This gear drives a robot's wheel shaft in a greased, closed gearbox. Its pinion has 17 teeth, normal module 1.25, 20° pressure angle and a 15° right-hand helix; it is hardened, 18 mm wide, and 57.59 mm away. The ratio needed is 72:17.

The gear sits on a 20 mm shaft with a 6 × 6 × 14 mm key and is pressed against a 26 mm collar. From its middle plane there are 12 mm of room to each side, and the housing's pocket has a radius of 50 mm.

Torque is 16 N m steady and 30 N m peak, reversing all the time as the robot balances, at up to 70 rpm. The robot is lifted by hand, so weight counts. Two go in each robot, 20 a year.

Ratio, module and centre distance set 72 teeth with a left-hand helix, 95.7 mm over the tips. That leaves 2 mm to the pocket. The free choices are width, material and body.

At 30 N m the teeth carry 30 / 0.0466 = 644 N. With a 16 mm face and a form factor of 0.43, the root stress is 644 / (16 × 1.25 × 0.43) = 75 MPa. That is low for 42CrMo4, which suits a load that never stops reversing. The pinion stands 1 mm proud on each side, so the full face always bears.

The blank is turned, drilled, hobbed and broached, then hardened. The bore is ground last to take out distortion. Six 24 mm holes on a 56 mm circle remove 0.34 kg. They leave 5 mm of rim under the teeth, and the keyway lies between two of them.

The part in CadQuery (millimetres):

```python
"""Output gear."""

import math
import cadquery as cq

KEYWAY = {20: (6, 3.5, 2.8)}  # DIN 6885, by shaft: width, depth in the shaft, depth in the hub
LEAD = 0.5
HELIX = 15
BACKLASH = 0.08
SLOW = dict(module=1.25, wheel=72, width=16)
SHAFT = 20


def gear_outline(plane, module, teeth, helix=0, backlash=BACKLASH, pressure=20):
    """Involute teeth, one of them on +x."""
    slant = math.cos(math.radians(helix))
    pitch, angle = module * teeth / 2 / slant, math.atan(math.tan(math.radians(pressure)) / slant)
    base, tip, root = pitch * math.cos(angle), pitch + module, pitch - 1.25 * module
    involute = lambda a: math.tan(a) - a
    half = lambda r: math.pi / 2 / teeth - backlash / 2 / pitch + involute(angle) - involute(math.acos(min(base / r, 1)))
    on = lambda r, a: (r * math.cos(a), r * math.sin(a))
    radii, step = [root + (tip - root) * k / 5 for k in range(6)], math.tau / teeth
    outline = plane.moveTo(*on(root, -half(root)))
    for k in range(teeth):
        a = step * k
        outline = (
            outline.spline([on(r, a - half(r)) for r in radii[1:]], includeCurrent=True)
            .threePointArc(on(tip, a), on(tip, a + half(tip)))
            .spline([on(r, a + half(r)) for r in radii[-2::-1]], includeCurrent=True)
            .threePointArc(on(root, a + step / 2), on(root, a + step - half(root)))
        )
    return outline.close()


def twist(stage, which, hand):
    """Degrees that a helical tooth winds in a millimetre."""
    return hand * math.degrees(2 * math.sin(math.radians(HELIX)) / (stage["module"] * stage[which]))


SLOW_HOLES = (24, 56, 6, 30)  # lighten the wheel: diameter, ring diameter, count, start angle

width = SLOW["width"]
half = width / 2
bottom = cq.Workplane("XY", origin=(0, 0, -half))

gear = gear_outline(bottom, SLOW["module"], SLOW["wheel"], HELIX).twistExtrude(
    width, twist(SLOW, "wheel", -1) * width
)

# the bore, chamfered at both ends
r = SHAFT / 2
bore = (
    cq.Workplane("XZ")
    .polyline([(0, -half), (r + LEAD, -half), (r, -half + LEAD), (r, half - LEAD), (r + LEAD, half), (0, half)])
    .close()
    .revolve(360, (0, 0, 0), (0, 1, 0))
)

key_width, _, key_depth = KEYWAY[SHAFT]
key_slot = cq.Workplane("XY").box(r + key_depth, key_width, width, centered=(False, True, True))

d, ring, count, start = SLOW_HOLES
holes = (
    cq.Workplane("XY", origin=(0, 0, -width))
    .polarArray(ring / 2, start, 360, count)
    .circle(d / 2)
    .extrude(2 * width)
)

result = gear.cut(bore).cut(key_slot).cut(holes)
```
